A double pulley in a mixer's belt drive turns on a fixed shaft that stands out from the frame on one side only. Please design the shaft.

Zero is the rear face of the frame's bracket, a 6 mm steel plate with an upright slot, 17 mm wide. The shaft is slid along the slot to tension a belt, then clamped with an M16 nut and washers, 3 mm thick, on both faces. Behind the bracket, the pulley's bronze bush, 22 mm bore, runs from 59.5 to 117.5 mm. It needs about 0.5 mm of end play, grease at its middle, and an M16 nut and washer to keep it on. Grease comes from a gun at the rear, through an M6 nipple.

In a stall one belt pulls up with 1,300 N at 75.5 mm, the other down with 360 N at 106.5 mm. One fitter must be able to tighten the nuts. Site dust; 1,500 a year.

The clamped end is the critical one. At the washer's face the belts bend the shaft with 1,300 × 0.0725 − 360 × 0.1035 = 57 N m. A 28 mm body takes this at 26 MPa, with some 33 MPa at its 6 mm cross hole, and its shoulder gives the washer a broad face to bear on, so the thread isn't left to carry the bending.

Turned from C45 bar, the shaft steps down from the 28 mm body, 56 mm long, to a 21.92 mm journal, 58.5 mm long. That gives the 58 mm bush its end play, between the shoulder and the rear washer. Both ends are threaded M16; the front one is 34 mm long, for bracket, washers and nut.

A 5 mm hole runs 56 mm in from the rear, tapped M6 for the nipple. A 3 mm cross hole opens close to the journal's middle. Another, 6 mm, goes right through the body 12 mm from its shoulder: a bar in it holds the shaft while the nuts are tightened. The shaft is zinc plated.

The part in CadQuery (millimetres):

```python
"""Countershaft. Grease passes from the nipple in its end to the middle of the journal; a bar in the cross hole holds it against its nuts.

Here z runs forward from the shaft's rear end; the bracket's rear face, the brief's zero, is at z = 142.7."""

import math
import cadquery as cq


def sin(a): return math.sin(math.radians(a))


def cos(a): return math.cos(math.radians(a))


def way(a): return cq.Vector(cos(a), 0, sin(a))  # rises by a in the side view


ISO = {6: (10, 4, 5.2, (12, 6.4, 1.6)), 8: (13, 5.3, 6.8, (16, 8.4, 1.6)), 10: (16, 6.4, 8.4, (20, 10.5, 2)),
       16: (24, 10, 14.8, (30, 17, 3)), 20: (30, 12.5, 18, (37, 21, 3))}
TUBE = (50, 30, 2)
HEAD_TUBE = (50, 50, 5)
SEAT_DROP = 35
HEAD_Z = 922
LEAN = 23.5
LUG_DEPTH = 46
FACE_X = TUBE[0] / 2
HEAD_CROWN = cq.Vector(-FACE_X, 0, HEAD_Z) + way(LEAN) * (HEAD_TUBE[0] / 2)
HEAD_SOLE = HEAD_CROWN + way(LEAN - 90) * HEAD_TUBE[0]
TILT = 28
OVERHANG = 95
PAD_RISE = 6
B6204 = (20, 47, 14)
SHAFT_CHAMFER = 1.2
SHOULDER_CHAMFER = 0.3
DRUM_AT = HEAD_SOLE + way(TILT - 90) * SEAT_DROP + way(TILT) * OVERHANG
MODULE = 6
RING_TEETH = 56
GEAR_FACE = 30
GEAR_BACK = GEAR_FACE + PAD_RISE
PITCH_POINT = DRUM_AT - way(TILT) * GEAR_BACK + way(TILT + 90) * (MODULE * RING_TEETH / 2)
PINION_X = PITCH_POINT.x
SHAFT_SPACER, COLLAR = (28, 20.2, 15), 38
FRONT_6204 = PINION_X - SHAFT_SPACER[2] - B6204[2]
REAR_6204 = FRONT_6204 - COLLAR - B6204[2]
RIM_WIDTH = 20
STEP_LENGTH = 56
GROOVE_STEP = 31
STUB_D = 28
JOURNAL, END_PLAY, GREASE_DEPTH, GREASE_HOLE, NIPPLE_TAP, TOMMY_HOLE, TOMMY_BACK = 21.92, 0.25, 56, 3, 10, 6, 12
PULLEY_BUSH = (28.07, 22.04, STEP_LENGTH + 2)
UPPER_FACE = REAR_6204 - SHAFT_SPACER[2]
UPPER_BELT_X = UPPER_FACE - RIM_WIDTH / 2
LOWER_BELT_X = UPPER_BELT_X - GROOVE_STEP
PULLEY_X = LOWER_BELT_X - RIM_WIDTH / 2
JOURNAL_X, JOURNAL_LENGTH, LUG_X = PULLEY_X - 1 - END_PLAY, PULLEY_BUSH[2] + 2 * END_PLAY, -LUG_DEPTH / 2
COUNTERSHAFT = [(16, 25), (JOURNAL, JOURNAL_LENGTH), (STUB_D, LUG_X - ISO[16][3][2] - JOURNAL_X - JOURNAL_LENGTH), (16, 34)]  # M16
TOMMY_AT = sum(length for _, length in COUNTERSHAFT[:3]) - TOMMY_BACK


def contour(steps, chamfer, shoulder):
    """(radius, z) along turned steps; corners that face an end are chamfered."""
    sizes, points, z = [d / 2 for d, _ in steps], [], 0
    for i, (d, length) in enumerate(steps):
        low, high = (max(0, min(shoulder, sizes[i] - max(rest))) if rest else chamfer for rest in (sizes[:i], sizes[i + 1:]))
        points += [(d / 2 - low, z), (d / 2, z + low), (d / 2, z + length - high), (d / 2 - high, z + length)]
        z += length
    return [p for p, q in zip(points, [None] + points) if q is None or math.dist(p, q) > 1e-6]


def turned(steps, chamfer, shoulder):
    """A stepped piece."""
    outside = contour(steps, chamfer, shoulder)
    end = outside[-1][1]
    return (
        cq.Workplane("XZ")
        .polyline(outside + [(0, end), (0, 0)])
        .close()
        .revolve(360, (0, 0, 0), (0, 1, 0))
    )


shaft = (
    turned(COUNTERSHAFT, chamfer=SHAFT_CHAMFER, shoulder=SHOULDER_CHAMFER)
    .cut(cq.Workplane("XY").circle(2.5).extrude(GREASE_DEPTH))
    .cut(cq.Workplane("XY").circle(3).extrude(NIPPLE_TAP))  # M6
    .cut(cq.Workplane("YZ", origin=(0, 0, GREASE_DEPTH - GREASE_HOLE)).circle(GREASE_HOLE / 2).extrude(STUB_D))
    .cut(cq.Workplane("XZ", origin=(0, 0, TOMMY_AT)).circle(TOMMY_HOLE / 2).extrude(STUB_D, both=True))
)

result = shaft
```
